A benchtop laboratory instrument has a housing of painted 5052 aluminium sheet that stands on a steel plinth. One rail along each side joins the two. It also carries the plate of the turntable drive and one fixing point of the deck. We need 600 a year.

Measure inward from the side plate's inner face, up from the plinth's rim, and along from the rail's middle.

- Side plate: 3 mm thick, flat, beside the whole rail.
- Plinth rim: 4 to 36 inward. M4 screws go through it 28 inward, at 40 and 145 each way from the middle.
- The drive plate lies on the rail from 21 inward, on the front three screws, and must shift 1.5 each way lengthwise.
- Deck: underside at 56.5 up, held by an M3 screw from above, 10.5 inward at the middle.
- On the left rail only, an M4 earth stud 28 inward, 69 behind the middle.
- Room: 181 each way lengthwise.
- Load: half of 11 kg when the machine is lifted by its sides.

The rail has to offer a foot on the plinth, a face to the side plate and a shelf under the deck. A channel bent from one sheet gives all three. I use 2 mm 5052-H32, laser-cut and bent, because it welds to the side plate and is painted with it. The load is only 54 N a rail.

The foot is 36 wide, which puts 8 mm of metal beyond the screw line. The shelf is 20 wide and has a 4.2 hole for a pressed M3 nut. An 8 mm hole in the foot, straight below, lets the nut and its tool in.

The four screw holes are slots, 4.5 wide with 3 between centres, for the shift of 1.5 each way. They lie evenly about the middle, so the same rail turned end for end serves the other side. The earth stud's hole is cut in both and stays empty in the right one. In the left one, the stud and its seat on top of the foot are masked from the paint, so that the earth terminals lie on bare metal. At 360 long, the rail keeps 1 mm free at each end.

The part in build123d (millimetres):

```python
"""Side rail, drawn as the right one; turned end for end it is the left one.
The side plate's inner face is at x = 121, the plinth's rim at z = 40 and the rail's middle at y = 0, with +y to the rear."""

from math import atan2, cos, degrees, radians, sin
from build123d import *

WIDTH = 248
SIDE_T = 3
INSIDE = WIDTH / 2 - SIDE_T
DECK_T = 2.5
DECK_Z = 99
BASE_Z = 40
DECK_SCREW = (110.5, 218)
RAIL_T = 2
RAIL_L, RAIL_TOP_W, RAIL_FOOT_W = 360, 20, 36
RAIL_SCREW_X, RAIL_SCREW_Y = 93, (-145, -40, 40, 145)
RAIL_TOOL_HOLE = 8
PLATE_SLOT = 3
BOND_AT = (-20, 287)
CLEAR = {3: 3.4, 4: 4.5, 5: 5.5}
CLINCH = {3: (4.2, 6.3, 1.5), 4: (5.4, 7.9, 2)}
UP = (Align.CENTER, Align.CENTER, Align.MIN)
DOWN = (Align.CENTER, Align.CENTER, Align.MAX)


def along(point, angle, length):
    return point[0] + length * cos(radians(angle)), point[1] + length * sin(radians(angle))


def meet(a, angle_a, b, angle_b):
    """Where two lines cross, each given by a point and a direction."""
    run = ((b[0] - a[0]) * sin(radians(angle_b)) - (b[1] - a[1]) * cos(radians(angle_b))) / sin(radians(angle_b - angle_a))
    return along(a, angle_a, run)


def bent_section(line, thickness):
    """Section of a bent sheet, inner radii one thickness. The metal lies to the left of the line."""
    ways = [degrees(atan2(b[1] - a[1], b[0] - a[0])) for a, b in zip(line, line[1:])]
    back = [along(line[0], ways[0] + 90, thickness)]
    back += [meet(along(p, u + 90, thickness), u, along(p, v + 90, thickness), v) for p, u, v in zip(line[1:], ways, ways[1:])]
    back += [along(line[-1], ways[-1] + 90, thickness)]
    with BuildSketch() as section:
        Polygon(*line, *back[::-1], align=None)
        for front, rear, u, v in zip(line[1:], back[1:], ways, ways[1:]):
            outer, inner = (front, rear) if sin(radians(v - u)) > 0 else (rear, front)
            fillet(section.vertices().sort_by_distance(inner)[0], thickness)
            fillet(section.vertices().sort_by_distance(outer)[0], 2 * thickness)
    return section.sketch


top = DECK_Z - DECK_T
with BuildPart() as rail:
    with BuildSketch(Plane.XZ):
        add(bent_section([(INSIDE - RAIL_FOOT_W, BASE_Z), (INSIDE, BASE_Z), (INSIDE, top), (INSIDE - RAIL_TOP_W, top)], RAIL_T))
    extrude(amount=RAIL_L / 2, both=True)
    with Locations((DECK_SCREW[0], 0, top)):
        Cylinder(CLINCH[3][0] / 2, RAIL_T, align=DOWN, mode=Mode.SUBTRACT)
    with BuildSketch(Plane.XY.offset(BASE_Z)):
        with Locations(*[(RAIL_SCREW_X, y) for y in RAIL_SCREW_Y]):
            SlotCenterToCenter(PLATE_SLOT, CLEAR[4], rotation=90)
        with Locations((DECK_SCREW[0], 0)):
            Circle(RAIL_TOOL_HOLE / 2)
    extrude(amount=RAIL_T, mode=Mode.SUBTRACT)
    with Locations((RAIL_SCREW_X, DECK_SCREW[1] - BOND_AT[1], BASE_Z)):  # takes the housing's earth stud in the left rail
        Cylinder(2, RAIL_T, align=UP, mode=Mode.SUBTRACT)

result = rail.part
```
